A welding robot's carriage runs on two rails, and this beam carries one of them over the 3,450 mm end module of the floor track; 400 are needed a year. Measured from its underside at the jointed end, a 130 x 25 mm rail seat is welded on at 105 mm height. Feet are welded below, and 80 x 50 mm cross members to one side, at 375, 1,125, 1,875, 2,625 and 3,375 mm. A 15 mm plate closes each end; at the joint it takes two M12 bolts, 25 mm either side of centre and 46 mm up, which must be reached with a spanner after every move. Three runner blocks, 315 mm apart, press down with 14 kN each, also over the joint, midway between feet 750 mm apart. A rail cover hangs 65 mm from the beam's centre, down to 72 mm above the underside.

The seat can close the top, so the beam need only be a channel: 6 mm S235, laser-cut and folded twice, 120 mm wide and 105 mm high. Welded to the seat, it becomes a stiff box without a third or fourth fold.

The bolts sit inside that box. A 140 x 40 mm slot through both walls, level with the bolts, lets fingers and a spanner in from either side. It starts 28 mm from the end, clear of the 15 mm plate, and its top edge is 66 mm up, so the cover leaves it open. Only the jointed end has one.

The slot is also the weakest section. With the three blocks over the joint, bending is 21 kN × 375 mm − 14 kN × 315 mm = 3.5 kN m. Beam and seat there have I = 9.0 × 10⁶ mm⁴, which gives about 36 MPa at the underside. The inside bend radius is 8 mm.

The part in FreeCAD (millimetres):

```python
"""End beam. X runs along it from the middle of its length, with the jointed end at X = -1725; its underside is at Z = 0."""

import FreeCAD as App
import Part
from FreeCAD import Vector

END_MODULE = 3450
BEAM_W, BEAM_H, BEAM_T, BEAM_R = 120, 105, 6, 8
HAND_HOLE_L, HAND_HOLE_H, HAND_HOLE_IN, HAND_HOLE_Z = 140, 40, 98, 46


def trough(width, bottom, top, r):
    """A bar along the beam, with its two long bottom edges rounded to r."""
    bar = Part.makeBox(length, width, top - bottom, Vector(-length / 2, -width / 2, bottom))
    edges = [e for e in bar.Edges
             if abs(e.Length - length) < 1e-3 and abs(e.CenterOfMass.z - bottom) < 1e-3]
    return bar.makeFillet(r, edges)


def slot(x, z):
    """A hand hole through the full width of the beam, centred on x and z."""
    r = HAND_HOLE_H / 2
    a = HAND_HOLE_L / 2 - r
    p1, p2 = Vector(x - a, -w, z - r), Vector(x + a, -w, z - r)
    p3, p4 = Vector(x + a, -w, z + r), Vector(x - a, -w, z + r)
    wire = Part.Wire([
        Part.LineSegment(p1, p2).toShape(),
        Part.Arc(p2, Vector(x + a + r, -w, z), p3).toShape(),
        Part.LineSegment(p3, p4).toShape(),
        Part.Arc(p4, Vector(x - a - r, -w, z), p1).toShape(),
    ])
    return Part.Face(wire).extrude(Vector(0, BEAM_W, 0))


length = END_MODULE
jointed_ends = [-1]

w = BEAM_W / 2
beam = trough(BEAM_W, 0, BEAM_H, BEAM_R + BEAM_T)
beam = beam.cut(trough(BEAM_W - 2 * BEAM_T, BEAM_T, BEAM_H + 10, BEAM_R))
for end in jointed_ends:
    beam = beam.cut(slot(end * (length / 2 - HAND_HOLE_IN), HAND_HOLE_Z))

result = beam.removeSplitter()
Part.show(result)
```
